The top of a wind turbine's mast needs an end piece for the turning head to bolt to. Below it is a steel tube, 273 mm outside with a 6.35 mm wall.

On top sits the head's flange, 232 mm across and 25 mm thick. Eight M16 x 50 cap screws pass down through it on a 196 mm circle, evenly spaced. A spigot, 110 mm in diameter and 8 mm long, centres the head. A cable gland hangs under the spigot and must pass through as the head is lowered on.

The worst gust puts 4 kN sideways 400 mm above the joint, plus a 3 kN m gyroscopic moment. The head weighs 320 kg. Its bearings need the joint's face square to the mast. Expect 20 years outdoors and 300 masts a year.

At the joint the moment is 4 x 0.4 + 3 = 4.6 kN m. Shared over eight screws on 196 mm, the worst one pulls 4 x 4.6 / (8 x 0.196) = 12 kN. That is modest for M16 as long as the thread is deep enough.

So the cap is a thick ring of S355 plate, 30 mm, tapped right through. The 50 mm screws leave 25 mm in it after the head's flange, about one and a half diameters. Nobody needs to hold a nut inside the tube.

The outside matches the tube's 273 mm for the weld. The 110.5 mm bore centres the spigot within 0.25 mm a side and lets the gland through.

The ring is plasma cut from 35 mm plate, so that 30 mm is left after facing, then welded to the tube. Only after that is the top faced, bored and tapped, because welding would pull a finished face out of square. The edges are broken by 0.5 mm before galvanising, with the bore, the threads and the top face masked, the face only out to a 236 mm circle. Outside the head's flange the face stands in the rain and needs its zinc. Afterwards the bare face and bore get a thin coat of zinc-rich paint, and the screws go in with thread locker, which seals their threads.

The model, in OpenSCAD:

```openscad
// Mast cap.

$fn = 360;

TOP_D = 273;
PLATE_BREAK = 0.5;
CAP_T = 30;
YAW_PCD = 196;
YAW_SCREWS = 8;
YAW_PILOT_D = 110;

eps = 0.01;

// Places spaced evenly about z, each with its x outward.
module around(count, radius = 0, z = 0, start = 0) {
    for (k = [0 : count - 1])
        rotate([0, 0, start + 360 * k / count])
            translate([radius, 0, z])
                children();
}

// A ring with its four circular edges chamfered.
module ring(outside, bore, height, edge_break) {
    ro = outside / 2;
    ri = bore / 2;
    rotate_extrude()
        polygon([
            [ri + edge_break, 0],
            [ro - edge_break, 0],
            [ro, edge_break],
            [ro, height - edge_break],
            [ro - edge_break, height],
            [ri + edge_break, height],
            [ri, height - edge_break],
            [ri, edge_break]
        ]);
}

difference() {
    ring(TOP_D, YAW_PILOT_D + 0.5, CAP_T, PLATE_BREAK);
    around(YAW_SCREWS, YAW_PCD / 2, z = -eps, start = 180 / YAW_SCREWS)
        cylinder(h = CAP_T + 2 * eps, r = 16 / 2);  // M16
}
```
